- Two blocks carry a rope drum between them on a robot's cross bar.
- Datum: the drum's axis, 33.8 mm above the bar's top face. The bar's centreline is 5.6 mm behind the axis.
- From below, two M5 screws for each block, 12.7 mm ahead of and behind the bar's centreline.
- One block holds a gearbox: 60 mm face, 28.5 mm pilot 3 mm high, M5 holes on a 50.8 mm circle at 30 and 150 degrees. The other holds a flanged bearing of 28.575 mm.
- Stalled, the rope pulls up and to the rear, by 26 degrees at the start of its pull, by 4 degrees late in it and by 8 degrees at the end stop: 1,350 N on the gearbox's block, with 33 N m of torque, and 900 N on the other.
- A battery lifts out past a plane 31 mm ahead of the axis.
- 2 a year.

Pilot and bearing are nearly the same size, so one bore of 28.565 mm serves both: a light press for the bearing and a close slip fit for the gearbox. That lets me mill two equal blocks from 12.7 mm 6061, each with the two gearbox holes, though only one uses them.

The rope pulls the blocks off the bar, so the foot matters most. It is as wide as the bar, 50.8 mm, with M5 threads 14 mm deep. On the bearing's block 26 degrees is the worst: the lift gives each screw about 400 N, and the tipping moment of 18 N m adds 710 N to the front one. On the other block the gearbox's torque works against the tipping, and at 4 degrees it outweighs it by 22 N m. That adds 870 N to the rear screw's 670 N of lift. These 1,540 N are the most that any of the four screws carries, well under the 8 kN proof load of an M5 of class 8.8.

The front face is 30 mm ahead of the axis, enough to back the gearbox's face and still let the battery pass. The front screw's hole ends about 2 mm under the bore, so it shouldn't be drilled any deeper.

The model, in build123d:

```python
"""Winch block. The drum's axis is the origin."""

import math
from build123d import *

GRID = 12.7  # hole pitch of all tubes
INCH = 2 * GRID
WIDE = 2 * INCH  # broad side of a tube
HOLE = 5.2
PITCHES = {3: 0.5, 4: 0.7, 5: 0.8, 6: 1.0}
HEX, HEX_BORE = 12.7, 12.76  # 1/2 inch hex shaft, across flats; the bar is drawn to h9, and is never over size
SEAT_TIGHT = 0.01
MOTOR_D = 60
MOTOR_CIRCLE = 50.8
BEARINGS = {"626": (6, 19, 6, 0), "685": (5, 11, 5, 0), "688": (8, 16, 5, 0), "6800": (10, 19, 5, 0), "6802": (15, 24, 5, 0), "6900": (10, 22, 6, 0),
            "F695": (5, 13, 4, 1), "F696": (6, 15, 5, 1.2), "FR8": (HEX, 28.575, 7.95, 1.6), "hex": (HEX_BORE, 28.575, 7.95, 1.6), "turret": (88.9, 101.6, 6.35, 0)}


def seat(kind, tight=SEAT_TIGHT):
    return BEARINGS[kind][1] - tight


def polar(r, angle, about=(0, 0)):
    return about[0] + r * math.cos(math.radians(angle)), about[1] + r * math.sin(math.radians(angle))


def heading(a, b):
    return math.degrees(math.atan2(b[1] - a[1], b[0] - a[0]))


def wrap(circles):
    """The face inside a band laid anticlockwise round circles (x, y, r); a negative r is a hollow."""
    runs = []
    for a, b in zip(circles, [*circles[1:], circles[0]]):
        out = heading(a, b) - math.degrees(math.acos((a[2] - b[2]) / math.dist(a[:2], b[:2])))
        runs.append((polar(a[2], out, a), polar(b[2], out, b), out))
    edges = []
    for c, before, after in zip(circles, [runs[-1], *runs[:-1]], runs):
        sweep = (after[2] - before[2]) % 360 - (360 if c[2] < 0 else 0)
        if c[2]:
            edges.append(Edge.make_three_point_arc(before[1], polar(c[2], before[2] + sweep / 2, c), after[0]))
        edges.append(Edge.make_line(after[0], after[1]))
    return Face(Wire(edges))


def rounded(corners, r=0):
    """The face inside corners (x, y) or (x, y, radius), listed anticlockwise."""
    circles = []
    for a, b, c in zip([corners[-1], *corners[:-1]], corners, [*corners[1:], corners[0]]):
        bend = (heading(b, c) - heading(a, b) + 180) % 360 - 180
        radius = math.copysign(b[2] if len(b) > 2 else r, bend)
        circles.append((*polar(radius / math.cos(math.radians(bend / 2)), heading(a, b) + bend / 2 + 90, b), radius))
    return wrap(circles)


def section(points):
    """A half section (r, z), to revolve about z."""
    return Face(Wire.make_polygon([(r, 0, z) for r, z in points]))


def disc(d, at=(0, 0)):
    return Face(Wire.make_circle(d / 2, Plane((*at[:2], 0))))


def discs(d, points):
    return [disc(d, p) for p in points]


def flat(outline, thick, *cuts):
    """A plate from z = 0, with lists of faces cut through it."""
    with BuildPart() as plate:
        with BuildSketch():
            add(outline)
            for faces in cuts:
                add(faces, mode=Mode.SUBTRACT)
        extrude(amount=thick)
    return plate.part


TAP_DEEP, TAP_DRILL_DEEP = 14, 18  # depths of thread and core hole in the foot


def tapped_end(d, z, way, deep=TAP_DEEP, drilled=TAP_DRILL_DEEP):
    """The room of a blind tapped hole on the z axis that starts at z and runs toward way."""
    core = (d - PITCHES[d]) / 2
    return [(0, z), (d / 2, z), (d / 2, z + way * deep), (core, z + way * deep), (core, z + way * drilled), (0, z + way * (drilled + 0.6 * core))]


FLOOR = INCH  # underside of the rails
DECK = FLOOR + WIDE


def bearing_block(outline, low, screws, tap, *cuts):
    """About its bearing; the foot lies on y = low, and is tapped at each x of screws."""
    with BuildPart() as block:
        add(flat(outline, GRID, disc(seat("hex")), *cuts))
        with Locations(*[Plane((x, low, GRID / 2), z_dir=(0, 1, 0)) for x in screws]):
            add(revolve(section(tapped_end(5, 0, 1, *tap)), Axis.Z, mode=Mode.PRIVATE), mode=Mode.SUBTRACT)
    return block.part


POST_X = -18 * GRID
WINCH_BAR_X = -14 * GRID
WINCH = (POST_X + INCH + MOTOR_D / 2 + 1, 110)
WINCH_SCREWS = [polar(MOTOR_CIRCLE / 2, a) for a in (30, 150)]

low, foot, r = DECK - WINCH[1], WINCH_BAR_X - WINCH[0], MOTOR_D / 2

result = bearing_block(rounded([(foot - INCH, low, 2), (foot + INCH, low, 2), (r, 0, 10), (r, r, 16), (foot - INCH, r, 16)]), low, [foot + GRID, foot - GRID], (TAP_DEEP, TAP_DRILL_DEEP), discs(HOLE, WINCH_SCREWS))
```
